In a gel light each row of LEDs sits on an upright circuit board that sheds about 2.1 W, and this piece both holds the board and leads its heat into the cast housing. Datum is the middle of the face toward the board. A 154 x 20 x 0.5 mm bonded thermal pad lies on it, then the 166 x 22 mm board, and M3 screws pass through everything at x = ±72 into lock nuts behind. The housing offers two M3 bosses, 6 mm across, whose faces look down from 8 mm above the datum, at x = ±15 and 7.5 mm behind it. The bay's roof is 14 mm above the datum, its floor 12 mm below, and its wall 13 mm behind. No fan; air up to 40 °C. 4,000 a year.

Heat has to cross from an upright board to bosses that face down, so one bent sheet does both jobs. It is 2 mm 5052-H32 aluminium, laser cut, bent, then drilled in a jig.

The web is 154 x 22 mm and backs the pad except at the bend and its two slots. The flange is 44 mm wide, turned back from the web's upper middle, and lies flat on both bosses. It carries the heat easily: 2.1 W over 10 mm through 44 x 2 mm gives 2.1 x 0.010 / (138 x 0.000088) = 1.7 K.

Slots 2.5 mm wide beside the flange free the bend, so the web stays flat under the pad. The inside radius is 2 mm. The flange reaches 12 mm back, 1 mm short of the wall, and its 3.4 mm holes start 1.8 mm beyond the bend. Two more holes at x = ±72 take the board's screws.

CAD program (CadQuery, mm):

```python
"""Heat bracket. The web's face toward the pad lies on z = 0; the flange turns away from it."""

import cadquery as cq

BOSS_Z = 21
LED_Z = 13
STRIP_H = 22
STRIP_SCREW = 72
LENS_L = 154
BRACKET_T = 2
BEND_R = 2
RELIEF = 2.5
FLANGE_W, FLANGE_L, FLANGE_SCREW = 44, 12, (15, 7.5)
CLEAR = 3.4
SIDES = (-1, 1)
BEND_Y = BOSS_Z - LED_Z - BEND_R - BRACKET_T  # where the bracket's flange leaves its web


def bracket_web():
    web = cq.Workplane("XY").rect(LENS_L, STRIP_H).extrude(-BRACKET_T).edges("|Z").fillet(2)
    notch = cq.Workplane("XY").moveTo(0, BEND_Y + STRIP_H / 2).rect(FLANGE_W, STRIP_H).extrude(-BRACKET_T)
    reliefs = (
        cq.Workplane("XY")
        .pushPoints([(i * (FLANGE_W + RELIEF) / 2, BEND_Y - RELIEF + STRIP_H / 2) for i in SIDES])
        .slot2D(STRIP_H, RELIEF, 90)
        .extrude(-BRACKET_T)
    )
    return web.cut(notch).cut(reliefs)


inner = BRACKET_T + BEND_R
bend = (
    cq.Workplane("XZ", origin=(0, BEND_Y, 0))
    .moveTo(0, -BRACKET_T / 2)
    .rect(FLANGE_W, BRACKET_T)
    .revolve(90, (0, -inner), (-1, -inner))
)
flange = (
    cq.Workplane("XY", origin=(0, BEND_Y + BEND_R + BRACKET_T / 2, -inner))
    .rect(FLANGE_W, BRACKET_T)
    .extrude(-(FLANGE_L - inner))
)
bracket = (
    bracket_web()
    .union(bend)
    .union(flange)
    .copyWorkplane(cq.Workplane("XY"))
    .pushPoints([(i * STRIP_SCREW, 0) for i in SIDES])
    .circle(CLEAR / 2)
    .cutBlind(-BRACKET_T)
    .copyWorkplane(cq.Workplane("XZ", origin=(0, BEND_Y + inner, 0)))
    .pushPoints([(i * FLANGE_SCREW[0], -FLANGE_SCREW[1]) for i in SIDES])
    .circle(CLEAR / 2)
    .cutBlind(BRACKET_T)
)

result = bracket
```
